Four of these rods link two plates in an air-driven bellows pump, so that one bellows opens as the other closes. All four must be equally long, or the plates tilt.

Datum: the middle of the rod.

- The plates' faces lie at ±115.4 mm. Each plate has a 6.6 mm hole for an M6 screw that reaches 6.5 mm past its face.
- The rod slides ±11 mm in a bearing with a bore of 12.1 mm, from −21.2 to 28.8 mm. An O-ring 12 × 2 at −13.2 mm seals on the rod.
- It is pushed in from the right, through that O-ring.
- While the screws are tightened, a spanner can reach it only between 96.4 and 109.2 mm from the middle, at either end.
- Worst load: 7.5 kN on four rods, as a push.
- Dry air, up to 60 °C; 2,400 a year.

The O-ring asks for a smooth, round surface, so I start from ground stainless bar of 12 mm. It is faced to a matched length of 230.8 mm, tapped M6 at both ends and polished.

Each end tapers by 0.7 mm a side over 2 mm, so the rod enters the O-ring without cutting it. The threads are 10 mm deep in holes of 14 mm, enough for the 6.5 mm of screw.

Spanner flats, 10 mm across and 10 mm long, sit from 98 to 108 mm on the right. That end goes in last and never passes the O-ring.

A push of 7.5 / 4 = 1.9 kN goes face to face into the plate. The end, 10.6 mm across less the plate's 6.6 mm hole, has 54 mm², so it sees 35 MPa.

CAD program (CadQuery, mm):

```python
"""Coupling rod."""

import cadquery as cq

BODY_HALF = 41
MID_L = 48
CUP_L = 47
JOINT_GAP = 0.4  # between the pump's centre body and the case next to it
STROKE = 22
PLATE_T = 10
ROD_D = 12
ROD_LEAD = (0.7, 2)
ROD_FLATS, ROD_FLAT_L, ROD_FLAT_Z = 10, 10, 103
SCREW_D = 6
ROD_TAP_L = 10
ROD_DRILL_L = 14
MID_X = BODY_HALF + JOINT_GAP
MOUTH_X = MID_X + MID_L
WALL_X = MOUTH_X + CUP_L
PLATE_X = WALL_X - STROKE / 2 - PLATE_T

end = cq.Workplane("XY").workplane(offset=PLATE_X)
drill = end.circle((SCREW_D - 1) / 2).extrude(-ROD_DRILL_L)
tap = end.circle(SCREW_D / 2).extrude(-ROD_TAP_L)

# spanner flats, on the end that never passes the O-ring
flats = (
    cq.Workplane("XY")
    .workplane(offset=ROD_FLAT_Z)
    .rarray(1, ROD_FLATS + ROD_D, 1, 2)
    .box(ROD_D, ROD_D, ROD_FLAT_L, combine=False)
)

rod = (
    cq.Workplane("XZ")
    .polyline([
        (0, 0),
        (ROD_D / 2, 0),
        (ROD_D / 2, PLATE_X - ROD_LEAD[1]),
        (ROD_D / 2 - ROD_LEAD[0], PLATE_X),
        (0, PLATE_X),
    ])
    .close()
    .revolve(360, (0, 0, 0), (0, 1, 0))
    .cut(drill)
    .cut(tap)
    .mirror("XY", union=True)
    .cut(flats)
)

result = rod
```
